- Hand lever that clamps a drone's open rotor arm against its stop.
- Datum: arm axis at the stop face; x along the arm, y toward the latch.
- It pivots on an 8 mm dowel at (−8, 46), through a frame eye 16 mm wide.
- A second 8 mm dowel at (32, 43.5) bears on a sprung plunger, which pushes it along +x with 1,230 N. The plunger's face has a 12° cone round its flat.
- It closes over a tower 19 mm wide, 53.5 mm high in y, from x = 7 to 19, and over the arm's 58 mm sleeve.
- Under it the sleeve has a pad 24 mm wide, up to y = 34. On the pad, from x = 50 to 95, lies the catch's foot, 20 mm wide, with screw heads up to y = 42.5.
- A sprung catch hooks over its end at x = 105, y = 51.5.
- Opens by at least 45°; hand force 200 N at most.
- Outdoors, gloved hands. 4,800 a year.

The lever has to straddle the tower and take a dowel through both sides, so it is a channel. Die-casting in A380 gives that shape in one shot, with 1° of draft and the die parting at the pivot's height.

The web is 3 mm and the cheeks about 4 mm at the dowels. Each cheek takes 615 N, only 18 MPa on the dowel's seat. The channel is 36 mm wide at the cross dowel and narrows to a 14 mm toe for the catch. Its skirts are cut away round the sleeve.

The dowels' places set a 3.6° wedge against the plunger, which friction locks. Both seats are therefore reamed in one jig, to 7.98 mm for a press fit.

The catch takes up the lever's tip, so the middle of a gloved hand presses about 85 mm from the pivot. With the dowel at 40 mm, the 12° cone and 6° of friction ask for at most about 1,230 × tan 18° × 40 / 85 = 190 N. It stays within 200 N down to 80 mm from the pivot.

CAD program (build123d, mm):

```python
"""Latch lever."""

import math
from collections import namedtuple
from build123d import *

CUT = Mode.SUBTRACT
PX = (1, 0, 0)
PY = (0, 1, 0)
PZ = (0, 0, 1)
PITCH = {3: 0.5, 4: 0.7, 5: 0.8, 6: 1, 8: 1.25, 10: 1.5, 12: 1, 24: 1.5}  # ISO 261; M12 and M24 are fine
DRAFT = 1
LEAN = math.tan(math.radians(DRAFT))
Bore = namedtuple("Bore", "at out d depth kind blind", defaults=("drill", False))
ROOT_R = 29
LEVER_PIVOT = (-8, 46)
DOWEL_D = 8.01
DOWEL_SEAT = 7.98
LEVER_PLAN = [(-18, 12.5), (-1, 12.5), (10, 18), (60, 18), (76, 12), (102, 11)]  # x, half width
LEVER_ROOM = [(-19, 8.2), (-0.5, 8.2), (10.5, 13.5), (59, 13.5), (75, 8.5), (99, 7.6)]
LEVER_RIM = [(-8, 36.5), (9, 36.5), (17, 27), (52, 27), (74, 44), (102.5, 44)]  # x, y: the skirts come down round the arm's sleeve
LEVER_TOP, LEVER_WEB, LEVER_EDGE, TOE_END, TOE_TOP, TOE_HALF = 56.5, 3, 2.5, 105, 51.5, 7
TOWER_X = (7, 19)
TAPPET_Y = 43.5
STACK_L = 4.8
TAPPET_HEAD_T = 4.2


def at(point, z=PZ, x=None):
    return Location(Plane(origin=point, x_dir=x, z_dir=z))


def turned(profile):
    """A body of revolution about z, from its (radius, z) corners."""
    with BuildPart() as body:
        with BuildSketch(Plane.XZ):
            Polygon(*profile, align=None)
        revolve(axis=Axis.Z)
    return body.part


def anticlockwise(points):
    return points if sum(a[0] * b[1] - a[1] * b[0] for a, b in zip(points, points[1:] + points[:1])) > 0 else points[::-1]


def outline(points, mode=Mode.ADD):
    return Polygon(*anticlockwise(list(points)), align=None, mode=mode)


def cutters(holes):
    """What the drills, reamers and taps take out."""
    tools = []
    for hole in holes:
        r, end = hole.d / 2, -hole.depth
        profile = [(0, 0), (r, 0), (r, end)]
        if hole.blind and hole.kind == "tap":
            r, end = r - PITCH[hole.d] / 2, end - 3 * PITCH[hole.d]
            profile += [(r, -hole.depth), (r, end)]
        point = 0.6 * r if hole.blind and hole.kind != "flat" else 0
        tools.append(at(hole.at, hole.out) * turned(profile + [(0, end - point)]))
    return tools


def drafted(plane, length, width, r, height, draft=DRAFT):
    """A rounded rectangle on the plane that narrows as it rises."""
    less = abs(height) * math.tan(math.radians(draft))
    with BuildPart() as body:
        for level, gone in ((0, 0), (height, less)):
            with BuildSketch(plane.offset(level)):
                RectangleRounded(length - 2 * gone, width - 2 * gone, r) if r else Rectangle(length - 2 * gone, width - 2 * gone)
        loft(ruled=True)
    return body.part


def across(x, y, z):
    """The plane through a point that faces +y, with its x along x."""
    return Plane((x, y, z), PX, PY)


TOWER_TOP = LEVER_TOP - LEVER_WEB
TAPPET_X = TOWER_X[1] + STACK_L  # the underside of the plunger's head
CROSS_PIN = (TAPPET_X + TAPPET_HEAD_T + DOWEL_D / 2, TAPPET_Y)
LEVER_HOLES = [Bore((*centre, half), PZ, DOWEL_SEAT, 2 * half, "ream") for centre, (_, half) in ((LEVER_PIVOT, LEVER_PLAN[0]), (CROSS_PIN, LEVER_PLAN[2]))]


def lever_loft(plan, levels):
    """A body through the plan at each (y, how much smaller it is there)."""
    with BuildPart() as body:
        for y, less in levels:
            side = [(min(max(x, plan[0][0] + less), plan[-1][0] - less), half - less) for x, half in plan]
            with BuildSketch(across(0, y, 0)):
                outline(side + [(x, -half) for x, half in side[::-1]])
        loft(ruled=True)
    return body.part


def lever_room():
    return lever_loft([(x, half + 0.8) for x, half in LEVER_ROOM], [(TOWER_TOP - 30, 0), (TOWER_TOP, 0.8)])


def lever_casting():
    """A channel that fits over the arm's tower and sleeve; its die parts at the height of the pivot."""
    (x, parting), shoulder = LEVER_PIVOT, LEVER_TOP - LEVER_EDGE
    with BuildPart() as lever:
        add(lever_loft(LEVER_PLAN, [(parting - 20, 20 * LEAN), (parting, 0), (shoulder, (shoulder - parting) * LEAN), (LEVER_TOP, LEVER_EDGE)]))
        add(drafted(across(TOE_END - 2.5, parting, 0), 5, 2 * TOE_HALF, 1, TOE_TOP - parting))
        add(lever_room(), mode=CUT)
        with BuildSketch():
            outline([(-30, parting - 0.5), (x, parting - 0.5), *LEVER_RIM, (LEVER_RIM[-1][0], 0), (-30, 0)])
            with Locations(LEVER_PIVOT):
                Circle(x - LEVER_PLAN[0][0] - 0.3, mode=CUT)
        extrude(amount=ROOT_R, both=True, mode=CUT)
    return lever.part


with BuildPart() as lever:
    add(lever_casting())
    add(cutters(LEVER_HOLES), mode=CUT)

result = lever.part
```
